When a robot's wrist pitches past 120° up or down, something soft has to catch it before metal meets metal at about 123°. A flat plate, 70 mm high, stands square to the forearm 60 mm behind the pitch axis; the part that arrives is a cylinder 66 mm across, which lies about the tool's axis from 38 to 54 mm out from the pitch axis and presses with about 410 N at the drive's peak torque. Both directions need one, 3,000 a year, close to greased joints.

At 120.6° the cylinder's side leans about 31° to the plate. A flat pad would be hit by its edge alone, so the buffer is a wedge with a 31° slope, and the cylinder lands along its whole line of contact.

The thin edge, 1 mm, lies at the plate's rim. Over 16 mm toward the middle the wedge rises to 1 + 16 × tan 31° = 10.6 mm. That puts the slope just where the cylinder arrives half a degree past its range.

The section is the same all along, so the rubber is extruded as a strip and cut into 30 mm lengths, with no mould for each piece. The same piece, turned round, serves both directions. NBR stands up to the grease nearby. The flat back is bonded to the plate, and the blow presses it on.

The model, in build123d:

```python
"""Wrist buffer. z = 0 is the plate's face and y = 0 the plate's rim, which lies edge from the plate's middle; the wedge thickens toward -y."""

import math
from types import SimpleNamespace as Sizes
from build123d import *

WRIST_BUFFER = Sizes(long=30, edge=35, wide=16, thin=1, slope=31)


def wrist_buffer_section():
    """A wedge, on whose slope the cylinder lands flat."""
    wide, thin = WRIST_BUFFER.wide, WRIST_BUFFER.thin
    return [(0, 0), (0, thin), (-wide, thin + wide * math.tan(math.radians(WRIST_BUFFER.slope))), (-wide, 0)]


with BuildPart() as buffer:
    with BuildSketch(Plane.YZ):
        Polygon(wrist_buffer_section(), align=None)
    extrude(amount=WRIST_BUFFER.long / 2, both=True)

result = buffer.part
```
